- Job: the finger grip on top of a dial indicator's plunger, used to lift the tip off the work. It also ends the plunger's downward stroke.
- Datum: the plunger's top end face, 4 mm across, with an M2.5 x 0.45 thread 6.5 mm deep on its axis.
- A rubber ring is stretched round the plunger just below that face and rides with it: 4 mm inside, 7 mm outside, 1.5 mm thick. The part must back it squarely each time the plunger springs back and the ring lands on the fixed guide below.
- Load: at worst 50 N of upward pull, when the plunger is already against its upper stop.
- Handled with oily fingers; should not tarnish.
- Needed: 50,000 a year.

A 7 mm head covers the whole rubber ring, and its flat underside, 6.4 mm across inside the chamfer, presses on the ring's crown at 5.5 mm. The head is 3.6 mm high, enough for two fingertips, with 36 straight serrations 0.2 mm deep for oily hands and 0.3 mm chamfers at both edges.

It screws in with an M2.5 stud 5 mm long, which stays clear of the thread's end. The first 1.2 mm under the head is relieved to 1.87 mm, so the head seats flat on the plunger instead of jamming on the thread run-out. That neck is the weakest section: 50 N on 2.75 mm² is 18 MPa, so brass is plenty.

I turn it from C360 bar, which cuts and knurls quickly, and nickel-plate it against tarnish.

The model, in FreeCAD:

```python
"""Top knob."""

from math import cos, radians, sin

import FreeCAD as App
import Part
from FreeCAD import Vector


def polar(r, angle):
    return r * cos(radians(angle)), r * sin(radians(angle))


TIP_THREAD = 2.5
TIP_PITCH = 0.45
TIP_STUD = 5
RELIEF = 1.2
KNOB_D = 7
KNOB_H = 3.6
KNOB_TEETH = 36
KNOB_CHAMFER = 0.3
KNURL_DEPTH = 0.2
BEZEL_D = 57


def turned(profile):
    """A round piece from its (radius, z) outline."""
    points = [Vector(r, 0, z) for r, z in profile]
    face = Part.Face(Part.makePolygon(points + points[:1]))
    return face.revolve(Vector(0, 0, 0), Vector(0, 0, 1), 360)


def serrations(d, teeth, depth):
    """The corners of a straight knurl's section."""
    step = 360 / teeth
    return [polar(d / 2 - drop, (i + share) * step) for i in range(teeth) for drop, share in ((depth, 0), (0, 0.35), (0, 0.65))]


def stud(length):
    """Outline of an M2.5 stud below z = 0, from its tip to the shoulder, with a relief."""
    r, core = TIP_THREAD / 2, TIP_THREAD / 2 - 0.7 * TIP_PITCH
    return [(0, -length), (core, -length), (r, r - core - length), (r, -RELIEF), (core, -RELIEF), (core, 0)]


def head(d, h):
    return [(d / 2 - KNOB_CHAMFER, 0), (d / 2, KNOB_CHAMFER), (d / 2, h - KNOB_CHAMFER), (d / 2 - KNOB_CHAMFER, h), (0, h)]


KNOB = stud(TIP_STUD) + head(KNOB_D, KNOB_H)
body = turned(KNOB)

corners = [Vector(x, y, -BEZEL_D) for x, y in serrations(KNOB_D, KNOB_TEETH, KNURL_DEPTH)]
knurl = Part.Face(Part.makePolygon(corners + corners[:1])).extrude(Vector(0, 0, 2 * BEZEL_D))

result = body.common(knurl)
Part.show(result)
```
